- Stiffens the root of a robot's horizontal arm against sideways swing. The arm is a steel tube welded square to an upright carriage plate.
- Tube: 120 mm wide, 80 mm high, 5 mm wall, 10 mm corners.
- Plate: 250 mm wide, so 65 mm is free on each side of the tube.
- Gussets lie level, two on each side, one above the other. Between a pair, 36 mm must stay free for a welded bar and for cables entering the tube.
- Load: up to 3,100 N m bending the root sideways, in both directions, when the column's drive turns it at peak torque.
- Painted with the arm. Four to a robot, 800 a year.

The bare tube has a sideways section modulus of about 59,000 mm³, so 3,100 N m would put 53 MPa into the weld at its root, in both directions. That is a lot for a weld.

Four gussets widen the root. Each reaches 58 mm out along the plate, which makes the joint 236 mm wide and brings the stress at its outer edge down to about 20 MPa. It leaves 7 mm of plate outside for the weld.

Along the tube each runs 290 mm and tapers to 6 mm, so the stiffness fades out and the load does not jump at the tip. But the tube is bare again there, and the bending has fallen by only about a fifth, to some 2,500 N m: that puts about 42 MPa into the tube, in both directions, just where the gussets' welds end. The tips, not the root, are now the joint's weak spot in fatigue. Grind the weld ends there smooth, and look for cracks there at every service. At 8 mm thick, a pair with its 36 mm gap takes 52 mm, which fits the 60 mm flat of the tube's side.

It is plain laser-cut S235, the same piece in all four places.

The model, in CadQuery:

```python
"""Arm gusset."""

import cadquery as cq

GUSSET_T = 8
GUSSET_L = 290

result = (
    cq.Workplane("XY")
    .polyline([(0, 0), (GUSSET_L, 0), (GUSSET_L, 6), (8, 58), (0, 58)])
    .close()
    .extrude(GUSSET_T)
)
```
